- Manual override on a small solenoid valve: pushed 2 mm by screwdriver, it works the pilot; turned 45° while down, it latches.
- Datum: top of the circuit board that stops it, which has a 3.1 mm hole below it.
- Plastic collar above: top at 5.5 mm, hole 4.2 mm diameter. Below the hole lies a 4.8 mm room with its ceiling at 4.3.
- Two opposite ways in that room reach out to 6.2 mm diameter. Each has one upright side, 0.7 from its middle, and one ramp. At 45° to them lie notched detents with their peaks at 2.8.
- Two springs push up on it, ending 3.8 above the board at rest: outer one 2.8 outside and 2.16 inside; inner one 1.7 and 1.3. The outer gives up to about 5 N.
- A knock must not press it. It must be easy to spot.
- 220,000 a year.

It goes in from below and is held by its own skirt, 4.6 mm in diameter, which meets the room's ceiling. A 3.95 mm stem fills the collar's hole and ends 0.2 mm below the rim, out of reach of anything flat and wider than the hole. A rounded thing can still touch it: a 10 mm ball dips 0.46 mm into the hole, and so presses the button 0.26 mm of its 2 mm. A knock can thus press it, which the brief forbids. The stem must end 0.6 mm below the rim, which clears that ball by 0.14 mm; its slot must then be 0.5 mm deep instead of 0.8, to leave 0.6 mm of plastic above the hollow. Only a tip rounder than an 8 mm ball will still reach it. A slot 0.8 mm wide takes the screwdriver.

Two lugs, 5.9 mm across and 1.2 mm wide, run in the ways. Their tops are ridged at 2.3 mm, so after a 45° turn the spring lifts them 0.5 mm into the notches and the button stays down.

The underside is hollow, 3 mm wide and 1.8 mm deep, for both springs. A pin inside centres the inner one: 1.25 mm at its root, tapering to 0.8 mm so that it finds the coil.

Blue acetal slides well on the collar without grease. The gate is on the pin's tip, away from the sliding faces.

The part in FreeCAD (millimetres):

```python
"""Button. Its underside is z = 0, which at rest lies 2 mm above the board's top.

FLOOR_H, YOKE_Z, VALVE_BOARD_Z, BUTTON_Z and COLLAR_TOP count from the valve's foot, 28.5 mm below the board's top.
"""

import FreeCAD as App
import Part
from FreeCAD import Vector

FLOOR_H = 11
CASE_FLOOR = 1
YOKE_Z = FLOOR_H + CASE_FLOOR
YOKE_H = 14.5
COLLAR_TOP = 34
COLLAR_HOLE = 4.2
SPACER_T, VALVE_BOARD_T = 1.2, 0.8
VALVE_BOARD_Z = YOKE_Z + YOKE_H + SPACER_T
PUSH = 2
LUG = (5.9, 1.2, 2.3)
SKIRT_D, SKIRT_BORE, SKIRT_DEPTH, BUTTON_PIN_Z = 4.6, 3, 1.8, 0.4
BUTTON_Z = VALVE_BOARD_Z + VALVE_BOARD_T + PUSH  # pushed, it stands on the board

height, (across, width, ridge) = COLLAR_TOP - 0.2 - BUTTON_Z, LUG
stem = Part.makeCylinder((COLLAR_HOLE - 0.25) / 2, height)
skirt = Part.makeCylinder(SKIRT_D / 2, ridge)

# two lugs, ridged for the collar's detents
outline = [
    (-width / 2, 0),
    (width / 2, 0),
    (width / 2, ridge - 0.7),
    (0.1, ridge),
    (-0.1, ridge),
    (-width / 2, ridge - 0.7),
]
points = [Vector(-across / 2, y, z) for y, z in outline]
profile = Part.Face(Part.makePolygon(points + points[:1]))
lugs = profile.extrude(Vector(across, 0, 0))

button = stem.multiFuse([skirt, lugs]).removeSplitter()

# hollow for both springs, with a tapered pin that finds the inner one
hollow = Part.makeCylinder(SKIRT_BORE / 2, SKIRT_DEPTH)
pin = Part.makeCone(0.8 / 2, 1.25 / 2, SKIRT_DEPTH - BUTTON_PIN_Z, Vector(0, 0, BUTTON_PIN_Z))
button = button.cut(hollow.cut(pin))

slot = Part.makeBox(3, 0.8, 0.8, Vector(-1.5, -0.4, height - 0.8))
button = button.cut(slot)

result = button.removeSplitter()
Part.show(result)
```
